The door latch of a freezer pulls on a striker plate that is screwed to the cabinet's side. The side is only 1 mm steel sheet, so something behind it has to take the screws.

Datum: the cabinet's front edge, at the height of the striker's pin.
- The sheet has two 6.6 mm holes, 54 mm back, 25 mm above and below the pin.
- The M6 x 16 screws pass a 6 mm striker plate and the sheet.
- A vacuum panel starts 100 mm back and must not be touched.

The latch pulls forward with up to 510 N, 22 mm outside the sheet. The striker plate heels on its front edge, 48 mm ahead of the screws. It has slots for adjustment, so friction alone stops it sliding. Insulating foam is later shot round your part, and nobody can reach it again. Build rate: 2,000 a year.

Friction must hold 510 N. At a coefficient of 0.15 that takes 3.4 kN of clamping, or 1.7 kN a screw. Heeling adds 510 x 22 / 48 = 234 N, shared by both. Sheet metal threads would strip, so I use a 6 mm steel plate, which gives an M6 thread one full diameter of engagement. The screws have 9 mm left beyond the sheet, so they pass right through.

The plate is 25 mm wide, a stock flat bar that only needs sawing, drilling and tapping. It ends 33 mm short of the vacuum panel. At 200 mm long it reaches well past the screws, 50 mm apart, and spreads their pull over the thin sheet. Zinc plating protects it, since it can't be inspected later.

The plate is glued to the sheet, which holds it while the foam rises. Both threads are open at the back, so foam would fill them and the 3 mm behind that the screw ends need. I therefore have an M6 x 16 screw driven through the sheet into each hole before foaming. Without the striker plate under its head it reaches 9 mm behind my plate, so it keeps more than those 3 mm free. The screws come out for the striker plate once the foam has set.

The part in build123d (millimetres):

```python
"""Striker anchor.

The origin is 54 mm behind the cabinet's front edge, at the height of the striker's pin, on the plate's foam side.
x points to the cabinet's front, y up and z out toward the sheet, which lies on z = 6.
"""

from build123d import *

ON = (Align.CENTER, Align.CENTER, Align.MIN)
CUT = Mode.SUBTRACT
HINGE_L = 200
ANCHOR_W, ANCHOR_T = 25, 6  # screw plates buried in the foam
STRIKER_HOLES = [(-36, -25), (-36, 25)]  # from the pin, which is 18 mm behind the cabinet's front edge


def rod(d, z0, z1, mode=Mode.ADD, places=((0, 0),)):
    """Cylinders along z."""
    with Locations(*[(x, y, z0) for x, y in places]):
        Cylinder(d / 2, z1 - z0, align=ON, mode=mode)


with BuildPart() as p:
    Box(ANCHOR_W, HINGE_L, ANCHOR_T, align=ON)
    rod(6, 0, ANCHOR_T, CUT, [(0, z) for _, z in STRIKER_HOLES])  # M6, kept filled with screws until the foam has set

result = p.part
```
